A parallel gripper picks up blocks between two flat pads. This part joins a pad to the gripper's moving base jaw. Measure from the gripper's centre plane and from the top of the base jaw, with the jaw in its reference position.

- The base jaw's top reaches from 44 to 100 mm out, with M8 threads at 54 and 72 mm.
- The pad is 140 mm wide. Its back stands 92 mm out, and it covers heights from 50 to 104 mm. Its four M6 threads are at 69 and 95 mm height, 58 mm either side of the middle.
- The pad's screws come from outside, through a loose strip on the jaw's back.
- The gripper closes by 20 mm and opens by 3 mm. An identical jaw mirrors the movement, so nothing may stand within 20 mm of the centre plane.
- Each jaw grips with 750 N.
- Wet with coolant; 2,000 a year.

The part has the same L section over its whole 140 mm width. At 2,000 a year that is 280 m of profile, enough for an extrusion die. Each jaw is a slice of extruded 6061-T6 angle, sawn off and drilled. Milling it from a block would cut away more than half the metal.

The foot lies on the base jaw and runs from 42 to 112 mm out, and the upright rises to 104 mm, level with the pad's top. Both legs are 20 mm thick. The grip acts 57 mm above the foot, so the upright's root bears 750 × 57 / 9,333 = 4.6 MPa; the jaw hardly bends.

The foot's thickness lets the two M8 heads sink 7 mm and leaves 13 mm under them. An 11 mm radius in the inner corner ends just short of the outer head. Four plain holes in the upright pass the pad's screws.

The model, in OpenSCAD:

```openscad
/*
Wide jaw.

x runs outward from the gripper's centre plane and y upward, with the top of the base jaw at y = 184. z runs along the width, from its middle.
*/

$fn = 96;
eps = 0.01;

CLEAR_M6 = 6.6;
CLEAR_M8 = 9;
JAW_Z = 184;
JAW_SCREWS = [[54, 0], [72, 0]];
FOOT_X = 42;
FOOT_H = 20;
FINGER_BACK = 112;
WIDE_JAW_W = 140;
WIDE_JAW_FACE = 92;
WIDE_JAW_END = 288;

EDGE_R = 2;
INNER_R = 11;
JAW_SCREW_HEAD = 15;
JAW_SCREW_SUNK = 10;
JAW_SCREW_LEVEL = JAW_Z + FOOT_H + 3;

function grid(a, b, centre = [0, 0]) =
    [for (i = [-1, 1], j = [-1, 1]) [centre[0] + i * a / 2, centre[1] + j * b / 2]];

PAD_SCREWS = grid(116, 26, [0, 266]);  // z, y

function arc(centre, r, from, to, steps = $fn / 4) =
    [for (k = [0:steps])
        let (a = from + (to - from) * k / steps)
        centre + r * [cos(a), sin(a)]];

module angle_jaw(face, end) {
    top = JAW_Z + FOOT_H;
    polygon(concat(
        [[FOOT_X, JAW_Z]],
        arc([FINGER_BACK - EDGE_R, JAW_Z + EDGE_R], EDGE_R, -90, 0),
        [[FINGER_BACK, end], [face, end]],
        arc([face - INNER_R, top + INNER_R], INNER_R, 0, -90),
        arc([FOOT_X + EDGE_R, top - EDGE_R], EDGE_R, 90, 180)
    ));
}

module jaw_screw_holes() {
    for (p = JAW_SCREWS)
        translate([p[0], JAW_Z, p[1]])
            rotate([-90, 0, 0]) {
                translate([0, 0, -eps])
                    cylinder(d = CLEAR_M8, h = JAW_SCREW_LEVEL - JAW_Z + eps);
                translate([0, 0, JAW_SCREW_LEVEL - JAW_SCREW_SUNK - JAW_Z])
                    cylinder(d = JAW_SCREW_HEAD, h = JAW_SCREW_SUNK);
            }
}

module pad_screw_holes() {
    for (p = PAD_SCREWS)
        translate([WIDE_JAW_FACE - eps, p[1], p[0]])
            rotate([0, 90, 0])
                cylinder(d = CLEAR_M6, h = FINGER_BACK - WIDE_JAW_FACE + 2 * eps);
}

difference() {
    translate([0, 0, -WIDE_JAW_W / 2])
        linear_extrude(height = WIDE_JAW_W)
            angle_jaw(WIDE_JAW_FACE, WIDE_JAW_END);
    jaw_screw_holes();
    pad_screw_holes();
}
```
